- Closes the rear of a camera pod. Fitters open it to reach the plugs and the clamp screw that holds the pod.
- Datum: pod axis at the gasket's rear face.
- Pod tube: 130 mm wide, rounded above at radius 65; flanks to −34, chamfered to a 76 mm wide base at −71. Wall 3.5 to 7 mm.
- Threads in the tube: M3, 9 deep, at (±40.3, 40.3) and (±35, −62).
- Rubber gasket between, 1 mm thick, to be pressed to 0.8.
- Carries a glued desiccant capsule, 70 mm across and 10 thick, on the inside.
- The pod tilts, so weight at its end counts.
- Rain and sun, −10 to 60 °C.
- 400 a year, two for each robot.

Four M3 screws, up to 102 mm apart, have to press solid rubber evenly. Thin sheet would bow between them and leak, so the cap is 8 mm 6061 plate, milled to the pod's outline.

Full thickness is needed only at the rim. Inside, a recess 100 mm across and 5 deep leaves a 3 mm floor and saves about 105 g at the end of the tilting pod. The desiccant capsule sits in it with 15 mm round its edge. The recess stays inside the screw holes, so the gasket's land is whole.

The screws are countersunk from outside and leave the back smooth. The plate is tumbled to round its edges, then powder coated.

CAD program (OpenSCAD, mm):

```openscad
// Pod cap.

$fn = 96;
eps = 0.01;

SCREW = 3;
CLEAR = 3.4;  // ISO 273 clearance hole

POD_R = 65;
POD_SIDE = -34;
POD_BASE = -71;
POD_FLAT = 38;
POD_SCREWS = [
    for (a = [45, 135]) 57 * [cos(a), sin(a)],
    for (x = [-35, 35]) [x, -62]
];
CAP_T = 8;
CAP_RECESS = 5;

// For ISO 10642 heads, sunk into the underside at z = 0.
module countersink(d, clear, depth) {
    translate([0, 0, -eps]) {
        cylinder(d = clear, h = depth + 2 * eps);
        cylinder(r1 = 1.12 * d + eps, r2 = d / 2, h = 0.62 * d + eps);
    }
}

module pod_profile(radius = 3) {
    hull() {
        circle(POD_R, $fn = 360);
        offset(r = radius) offset(delta = -radius)
            polygon([
                [-POD_R, 0], [-POD_R, POD_SIDE], [-POD_FLAT, POD_BASE],
                [POD_FLAT, POD_BASE], [POD_R, POD_SIDE], [POD_R, 0]
            ]);
    }
}

difference() {
    translate([0, 0, -CAP_T])
        linear_extrude(CAP_T) pod_profile();

    translate([0, 0, -CAP_RECESS])
        cylinder(d = 100, h = CAP_RECESS + eps, $fn = 360);

    for (p = POD_SCREWS)
        translate([p[0], p[1], -CAP_T])
            countersink(SCREW, CLEAR, CAP_T);
}
```
